This is the left post of a 667 kN hand-pumped shop press. A movable bed hangs on pins in it. Heights count from its foot, and "out" means outward from the edge of the clear opening.

- Bed pins: 25.4 mm, running front to back, 31 mm out, at twelve heights from 124 mm in steps of 101.6 mm. The bed slides outside the post with 209.6 mm between its inner faces.
- Head: two flat faces 206 mm apart, front and back, from 1,672 to 1,977 mm.
- Base: a vertical face 64 mm out, with M12 bolts 57 mm either side of centre at 35 mm.
- Rope pulley: 108 mm across, axis 21 mm inside the opening at 1,874 mm. It must turn freely, 67 to 85 mm behind centre.
- Load: 562 kN of tension, shared by three pins, when the ram gives its full 667 kN at the left end of its traverse, 154 mm inside the opening.
- Unheated, dusty sheds.
- 200 a year.

The post is a tie between head and pins, so I use a channel in S355, sawn to 1,977 mm and drilled in a jig. No common series lists exactly 206 x 64 x 12 mm, so the nearest stock size must be checked before ordering.

- **Section:** 206 mm wide, it meets both head faces and leaves the bed 1.8 mm a side. The 64 mm flanges point into the opening, so the pulley turns between them.
- **Pin holes:** 26 mm, through both 12 mm flanges. Each pin end carries 562/6 = 94 kN and bears with 93,700/(25.4 x 12) = 307 MPa.
- **Tension:** 562,000 N on the net 3,096 mm² is 182 MPa.
- **Doubtful point:** the pins pull about 20 mm inside the net section's centroid. Alone, the post would be overstressed at its flange edges. Head, bed and base share that bending, and strain gauges on the first frame must show how much.
- **Web:** two 13.5 mm holes take the base bolts. Two more, level with a pair of pin holes at 836 mm, raise the tension there to 562,000/2,772 = 203 MPa.

CAD program (FreeCAD, mm):

```python
"""Left upright, lying along X with its foot at X = 0; Z runs from the web's outer face towards the opening.

POST_Z, PIN_Z, WEB_HOLE_Z and BASE_BOLT_Z count from the floor, 208 below the foot; POST_X and PIN_X from the middle of the opening.
"""

import FreeCAD as App
import Part
from FreeCAD import Vector

OPENING = 1118
WALL = 12  # the channels' flanges are parallel, not tapered
POST_W, POST_FLANGE, POST_Z, POST_L = 206, 64, 208, 1977
POST_X = OPENING / 2 + POST_FLANGE
PIN_X, PIN_Z, PIN_PITCH, PIN_COUNT, PIN_HOLE = 590, 332, 101.6, 12, 26
WEB_HOLE_Y, WEB_HOLE_Z = 30, 1044
BASE_BOLT_Y = 57
BASE_BOLT_Z = 243
Y = Vector(0, 1, 0)
Z = Vector(0, 0, 1)
SIDES = (-1, 1)


def hole(at, along, d, depth):
    return Part.makeCylinder(d / 2, depth, Vector(*at), along)


POST_HOLES = [hole((PIN_Z - POST_Z + k * PIN_PITCH, s * POST_W / 2, POST_X - PIN_X), Y * -s, PIN_HOLE, WALL + 2) for s in SIDES for k in range(PIN_COUNT)]
POST_HOLES += [hole((BASE_BOLT_Z - POST_Z, s * BASE_BOLT_Y, WALL), Z * -1, 13.5, WALL + 2) for s in SIDES]
LEFT_HOLES = POST_HOLES + [hole((WEB_HOLE_Z - POST_Z, s * WEB_HOLE_Y, WALL), Z * -1, 13.5, WALL + 2) for s in SIDES]


def channel(width, flange, wall, length):
    bar = Part.makeBox(length, width, flange, Vector(0, -width / 2, 0))
    inside = Part.makeBox(length, width - 2 * wall, flange, Vector(0, wall - width / 2, wall))
    return bar.cut(inside)


upright = channel(POST_W, POST_FLANGE, WALL, POST_L).cut(LEFT_HOLES)

result = upright
Part.show(result)
```
